Two of these posts hold up the fabric back of a folding armchair, one at each side, so 4,000 a year. Heights run along the post from the top of the base rail in which it stands. The post leans 10° rearward, while the rail and the armrest are level; the middle of the armrest's end is 155 mm plumb above the rail, which is 154.8 mm along the post.

Below zero there is a round socket, 25 mm across and 35 deep. At 155 mm an armrest end, 36 mm wide and 22 thick, butts against the post's front, 15 mm ahead of the axis. Its tenon is 24 wide, 10 high and 20 long, square to the post. The back is a band 170 mm high whose sewn sleeve fits a 28 mm round. It slips on from above, must come off by hand, and has to stop with its lower edge at 208 mm.

A leaning sitter pulls each post 236 N inward and 165 N rearward at 293 mm. The armrest steadies it front to back, but not sideways. Dry use.

Sideways the post is a cantilever, and its foot is the weak section: 236 N × 290 mm = 68 N·m on a 24.9 mm round gives 45 MPa. Ash breaks near 100 MPa, so it holds, but with no great reserve for years of leaning.

I start from 40 × 30 mm stock and turn it between centres. The foot is round, 0.1 mm under its socket for glue. Above it a cone widens until the flats of the stock remain, and these give the armrest a flat face to butt against. The mortise is routed 21 mm deep there, which leaves 9 mm of wood behind it.

At 208 mm the square part ends in a ledge, and the post goes on as a 28 mm round to 435 mm, with a rounded tip so that the sleeve slides on easily. There is a shallow groove near the top. The mortise is centred, so one post serves both sides.

CAD program (OpenSCAD, mm):

```openscad
// Back post.

$fn = 96;
eps = 0.01;

EASE = 2;
// play, corner relief and spare depth of glued joints
GLUE = 0.1;
MORTISE_R = 3;
MORTISE_POKE = 1;
MORTISE_SPARE = 1;
RAKE = 10;
POST_W = 40;
POST_T = 30;
POST_D = 28;
POST_L = 435;
POST_FOOT_D = 25;
POST_IN = 35;
CONE_FOOT = 3;
CONE_TOP = 178;
LEDGE = 208;
LEDGE_D = 40;
LEDGE_BEVEL = 7;
TIP_R = 6;
NECK_AT = 400;
NECK_W = 10;
NECK_D = 25;
ARM_RISE = 155;
ARM_TENON = [20, 24, 10];

MORTISE_AT = ARM_RISE / cos(RAKE) - POST_T / 2 * tan(RAKE);

POST_SWING = norm([POST_W, POST_T]) + 1;

foot = (POST_FOOT_D - GLUE) / 2;
radius = POST_D / 2;

// the neck's rounded corners run out at the post's surface
neck = NECK_D / 2;
neck_flat = NECK_W / 2 - EASE;
neck_arc = acos((neck + EASE - radius) / EASE);

function arc(centre, r, start, end, steps = 24) =
    [for (i = [0 : steps])
        let (a = start + (end - start) * i / steps)
        centre + r * [cos(a), sin(a)]];

// The room for a tenon, down from z = 0; the cutter runs into its corners.
module mortise(tenon) {
    length = tenon[0];
    width = tenon[1];
    thickness = tenon[2];
    inset = MORTISE_R - MORTISE_POKE;

    translate([0, 0, -length - MORTISE_SPARE])
        linear_extrude(length + MORTISE_SPARE + eps)
            union() {
                square([width, thickness], center = true);
                for (x = [-1, 1], y = [-1, 1])
                    translate([x * (width / 2 - inset), y * (thickness / 2 - inset)])
                        circle(MORTISE_R);
            }
}

module post_profile() {
    polygon(concat(
        [
            [0, -POST_IN],
            [foot - 1, -POST_IN],
            [foot, 1 - POST_IN],
            [foot, CONE_FOOT],
            [POST_SWING / 2, CONE_TOP],
            [POST_SWING / 2, LEDGE - LEDGE_BEVEL],
            [LEDGE_D / 2, LEDGE],
            [radius, LEDGE]
        ],
        arc([neck + EASE, NECK_AT - neck_flat], EASE, 180 + neck_arc, 180),
        arc([neck + EASE, NECK_AT + neck_flat], EASE, 180, 180 - neck_arc),
        arc([radius - TIP_R, POST_L - TIP_R], TIP_R, 0, 90),
        [[0, POST_L]]
    ));
}

module post() {
    difference() {
        intersection() {
            rotate_extrude() post_profile();
            cube([POST_W, POST_T, 3 * POST_L], center = true);
        }
        translate([0, -POST_T / 2, MORTISE_AT])
            rotate([90, 0, 0])
                mortise(ARM_TENON);
    }
}

post();
```
